- House a control board inside a crane hook's body, which rain can enter. The board must stay dry.
- Datum: the middle of four M4 threads in a steel plate, at x = ±33, y = ±45 mm.
- Room around the datum: 42 mm to the left, 40 to the right, 53 up and 53 down.
- The board is 70 × 76 × 1.6 mm, with 3.2 mm holes at x = ±30.5, y = ±33.5. Sockets on it have shoulders 15.4 mm high, which must lie flush with the outside of the lid; only their threads stand out.
- The lid is a flat steel plate, 4 mm thick, on a rubber sheet of 2 mm that also seals round the sockets. The four M4 screws pass through lid and sheet.
- Only knocks and vibration act on it.
- 100 a year.

At 100 a year a mould doesn't pay for a box with posts and a sealing rim, so it is sintered from PA12 powder. It measures 78 × 102 × 24 mm, with walls of 3 mm.

The seal decides the corners. The M4 holes run through solid corners outside the sealed room, so water that follows a screw stays out. A bead 0.45 mm high runs round inside them and bites into the rubber. Round each screw a boss rises 2 mm, the rubber's own thickness. The lid seats on these bosses, so tightening can't crush the sheet, and the bead alone sets the squeeze.

Four posts hold the board 13 mm above the base. With 1.6 mm of board and 15.4 mm of socket this makes 30 mm, level with the lid's outside. The posts have 2.3 mm pilot holes for tapping screws, closed at the bottom so that they don't leak.

The model, in FreeCAD:

```python
"""Control box."""

import math
import FreeCAD as App
import Part
from FreeCAD import Vector

CLEARANCE = {4: 4.5, 5: 5.5, 6: 6.6, 8: 9, 10: 11, 16: 17.5}
SMALL_THREAD = 4
BOX_SIZE = (78, 102, 24)
BOX_WALL = 3
BOX_R = 6
MEMBRANE_T = 2
BEAD_H = 0.45
BOX_CORNER_R = 6.5
BOX_BOSS_D = 8
BEAD_FROM = 0.6
BEAD_TO = 1.8
BOX_SCREWS = [(sx * (BOX_SIZE[0] / 2 - BOX_R), sy * (BOX_SIZE[1] / 2 - BOX_R)) for sx in (-1, 1) for sy in (-1, 1)]
BOARD_Z = 13
BOARD_PILOT_D = 2.3
BOARD_SCREWS = [(x, y) for x in (-30.5, 30.5) for y in (-33.5, 33.5)]


def rounded_block(x, y, z, length, width, height, radius):
    block = Part.makeBox(length, width, height, Vector(x - length / 2, y - width / 2, z))
    uprights = [e for e in block.Edges if e.BoundBox.ZLength > height / 2]
    return block.makeFillet(radius, uprights)


def box_room(z, height, more=0):
    room_length = BOX_SIZE[0] - 2 * (BOX_WALL - more)
    room_width = BOX_SIZE[1] - 2 * (BOX_WALL - more)
    room = Part.makeBox(room_length, room_width, height, Vector(-room_length / 2, -room_width / 2, z))
    side = 2 * (BOX_R + BOX_CORNER_R - more)
    for x, y in BOX_SCREWS:
        corner = rounded_block(x + math.copysign(BOX_R, x), y + math.copysign(BOX_R, y), z,
                               side, side, height, BOX_CORNER_R - more)
        room = room.cut(corner)
    return room


length, width, height = BOX_SIZE
box = rounded_block(0, 0, 0, length, width, height, BOX_R)
box = box.cut(box_room(BOX_WALL, height))

# a bead that bites into the membrane, and leaves the screws outside
bead = box_room(height, BEAD_H, BEAD_TO).cut(box_room(height, BEAD_H, BEAD_FROM))

# the lid seats on these
bosses = [Part.makeCylinder(BOX_BOSS_D / 2, MEMBRANE_T, Vector(x, y, height)) for x, y in BOX_SCREWS]
posts = [Part.makeCylinder(3.5, BOARD_Z, Vector(x, y, 0)) for x, y in BOARD_SCREWS]
box = box.multiFuse([bead] + bosses + posts).removeSplitter()

for x, y in BOARD_SCREWS:
    box = box.cut(Part.makeCylinder(BOARD_PILOT_D / 2, BOARD_Z - 1.5, Vector(x, y, 1.5)))
for x, y in BOX_SCREWS:
    box = box.cut(Part.makeCylinder(CLEARANCE[SMALL_THREAD] / 2, height + MEMBRANE_T + 2, Vector(x, y, -1)))

result = box
Part.show(result)
```
